Ten times a year the workshop needs a cradle that carries a drone's tail motor and tilts it 45° to either side about a fore-and-aft axis. Taking that axis and the motor's upright axis, which must cross it, as datum, there is a 3 mm pin in front with room for a bearing from 16.6 to 10.7 mm ahead, a servo's round horn behind with its face at 16 mm, 20 mm across, with a 7 mm raised centre and two M2 threads 15 mm apart, and a fixed beam 12 mm below the axis; the motor's base is 27.8 mm across, with M3 threads on 16 and 19 mm. The propeller pulls with 10 N along the motor's axis, and its spin kicks back with up to 0.73 N m when the servo tilts it quickly.

A plate with two cheeks in one piece keeps both pivots in line, and at ten a year sintered PA12 gives that shape without a tool. The motor stands over the middle with its axis through the tilt axis, so its thrust puts no torque on the servo.

The plate is 26 × 32 mm and 3 mm thick, and lies 12 mm above the axis, clear of the horn's 10 mm radius. The front cheek is 5 mm thick with a 3.2 mm hole for the pin. Half the thrust and the propeller's kick together load it with about 30 N, which is 1 MPa on the 29 mm² beside the hole.

The rear cheek follows the horn's 20 mm circle, 3.5 mm thick. A 7.2 mm hole centres it on the horn, and two screws pass the torque. Its lowest point is 10 mm under the axis, so it swings 2 mm above the beam.

The part in build123d (millimetres):

```python
"""Tail cradle. The front cheek turns on the hinge pin; the rear one is screwed to the servo's horn."""

from math import atan2, cos, degrees, hypot, radians, sin
from build123d import *

M3_CLEAR = 3.2
CUT_CLEAR = 2.4
PHASE_T = 3.5
MOTOR_HOLES, TAIL_MOTOR_TURN, MOTOR_CENTRE_HOLE = ((9.5, 0), (0, 8), (-9.5, 0), (0, -8)), 45, 7
HORN_D = 20
HORN_PILOT_D = 7
HORN_SCREW_R = 7.5
CRADLE_L, CRADLE_W, CRADLE_Z, CRADLE_T, CHEEK_T, CHEEK_D = 32, 26, 12, 3, 5, 9
HINGE_D = 3
HINGE_PLAY = 0.2


def polar(radius, angle):
    return (radius * cos(radians(angle)), radius * sin(radians(angle)))


HORN_Y = CRADLE_L / 2  # from the tail motor's axis
TAIL_MOTOR_SCREWS = [polar(hypot(a, b), degrees(atan2(b, a)) + TAIL_MOTOR_TURN) for a, b in MOTOR_HOLES]

with BuildPart() as cradle:
    with BuildSketch(Plane.XY.offset(CRADLE_Z)):
        RectangleRounded(CRADLE_W, CRADLE_L, 3)
        Circle(MOTOR_CENTRE_HOLE / 2, mode=Mode.SUBTRACT)
        with Locations(*TAIL_MOTOR_SCREWS):
            Circle(M3_CLEAR / 2 + 0.1, mode=Mode.SUBTRACT)
    extrude(amount=CRADLE_T)
    with BuildSketch(Plane.XZ.offset(CRADLE_L / 2)):
        Circle(CHEEK_D / 2)
        Rectangle(CHEEK_D, CRADLE_Z, align=(Align.CENTER, Align.MIN))
        Circle((HINGE_D + HINGE_PLAY) / 2, mode=Mode.SUBTRACT)
    extrude(amount=-CHEEK_T)
    with BuildSketch(Plane.XZ.offset(-HORN_Y)):
        Circle(HORN_D / 2)
        Rectangle(HORN_D, CRADLE_Z, align=(Align.CENTER, Align.MIN))
        Circle(HORN_PILOT_D / 2 + 0.1, mode=Mode.SUBTRACT)
        with GridLocations(2 * HORN_SCREW_R, 0, 2, 1):
            Circle(CUT_CLEAR / 2, mode=Mode.SUBTRACT)
    extrude(amount=PHASE_T)

result = cradle.part
```
